- Centre of a two-blade propeller that turns clockwise seen from above, fitted by hand: push down, twist, let go. 800 a year.
- z = 0 is the motor cap's top face; sizes in mm.
- The motor shaft, 2.97 across, stands up to z = 12 and should centre the propeller.
- The lock plate is 3.1 high with a 10 bore. Three notches, 34 degrees wide, reach radius 6.25; its seats have their roof at z = 2.1. The hub must drop 0.8 to unlock. The anticlockwise motors' lock plates, with notches 26 degrees wide to radius 6.75, must not take this hub.
- A spring of 7.4 outside and 6.2 inside pushes up from the cap with 6.8 N when 4.7 long.
- Blade roots, 3.3 thick, swing on 2.4 rivets 9 from the axis, from z = 6.15 up. A bar above them, its underside at z = 9.6, shares the rivets, which are set over 4 mm washers below.
- Each blade pulls with 175 N at 10,400 rpm, full throttle on a full pack; torque 0.093 N m, thrust 7.8 N.

Lugs alone would let the propeller rock, so the shaft does the centring. A 7 mm post between the blades makes the bore 5.4 mm long with its 0.3 mm lead-in, reamed to 3 mm for 0.03 mm of play.

The disc is 1.8 mm thick, from z = 4.2 to 6.0. That leaves 1.1 mm to press down over the lock plate and 0.15 mm under the blades. About half of each blade's pull, 88 N, bears on the 1.2 mm left above the washer's recess: 88 / (2.4 x 1.2) = 31 MPa, which PA6-GF30 carries.

Below the disc a 9.6 mm skirt carries three lugs, 1 mm high and 30 degrees wide, reaching radius 6. Torque loads each with about 6 N. A 0.5 mm groove in the underside keeps the spring central.

It is moulded. The disc overhangs the lugs, so side slides have to form the gap between them.

The model, in build123d:

```python
"""Hub CW. Here z = 0 is the disc's underside, 4.2 mm above the motor cap's top face."""

import math
from build123d import *

CAP_TOP = 16
BOSS_D = 5.8
SHAFT_D = 3
LEAD_IN = 0.3
LOCK_ROOF = 2.1
ROOT_FILLET = 0.3
LUG = {1: (6.5, 22), -1: (6, 30)}  # reach and arc by the hand of rotation: neither hub enters the other's plate
LUG_HIGH, LUG_FIRST, SKIRT_D, SKIRT_BORE = 1, 90, 9.6, 7.8
HUB_Z, HUB_D, HUB_THICK, HUB_POST, HUB_GAP = 20.2, 17, 1.8, 7, 3.6
PIVOT = 9
ROOT_WIDTH = 8.4
RIVET_D = 2.4
RIVET_PLAY = 0.15
BURR_RECESS = 4.3
BURR_DEEP = 0.6
SPRING_GROOVE = 0.5
UP = (Align.CENTER, Align.CENTER, Align.MIN)


def polar(r, degrees):
    return r * math.cos(math.radians(degrees)), r * math.sin(math.radians(degrees))


def sector(inner, outer, start, end):
    """A face between two radii and two angles."""
    a, b = ([Vector(polar(r, t)) for t in (start, (start + end) / 2, end)] for r in (inner, outer))
    face = Face(Wire([Edge.make_line(a[0], b[0]), Edge.make_three_point_arc(*b), Edge.make_line(b[2], a[2]), Edge.make_three_point_arc(*a[::-1])]))
    return face if face.normal_at().Z > 0 else -face


def hub_seats():
    """What is sunk into the hub's underside: the spring's groove, the bore's lead-in and a recess for each rivet's washer."""
    with BuildPart() as seats:
        Cylinder(SKIRT_BORE / 2, SPRING_GROOVE, align=UP)
        Hole(BOSS_D / 2)
        Cone(SHAFT_D / 2 + LEAD_IN, SHAFT_D / 2 - LEAD_IN, 2 * LEAD_IN, align=UP)
        with GridLocations(2 * PIVOT, 0, 2, 1):
            Cylinder(BURR_RECESS / 2, BURR_DEEP, align=UP)
    return seats.part


hand = -1

reach, arc = LUG[hand]
foot = CAP_TOP + LOCK_ROOF - LUG_HIGH - HUB_Z
with BuildPart() as part:
    with BuildSketch() as plan:
        Circle(HUB_D / 2)
        SlotCenterToCenter(2 * PIVOT, ROOT_WIDTH)
        fillet([v for v in plan.vertices() if abs(math.hypot(v.X, v.Y) - HUB_D / 2) < 1e-3], 3)
    extrude(amount=HUB_THICK)
    with Locations((0, 0, HUB_THICK)):
        Cone(HUB_POST / 2, HUB_POST / 2 - 0.1, HUB_GAP, align=UP)
    with BuildSketch(Plane.XY.offset(foot)), PolarLocations(0, 3, start_angle=LUG_FIRST):
        add(sector(SKIRT_BORE / 2 + 0.5, reach, -arc / 2, arc / 2))
    extrude(amount=LUG_HIGH)
    with BuildSketch():
        Circle(SKIRT_D / 2)
        Circle(SKIRT_BORE / 2, mode=Mode.SUBTRACT)
    extrude(amount=foot)
    fillet([e for e in part.edges().filter_by(GeomType.CIRCLE).filter_by_position(Axis.Z, 0, 0) if abs(e.radius - SKIRT_D / 2) < 1e-3], ROOT_FILLET)
    add(hub_seats(), mode=Mode.SUBTRACT)
    Hole(SHAFT_D / 2)
    with GridLocations(2 * PIVOT, 0, 2, 1):
        Hole((RIVET_D + RIVET_PLAY) / 2)

result = part.part
```
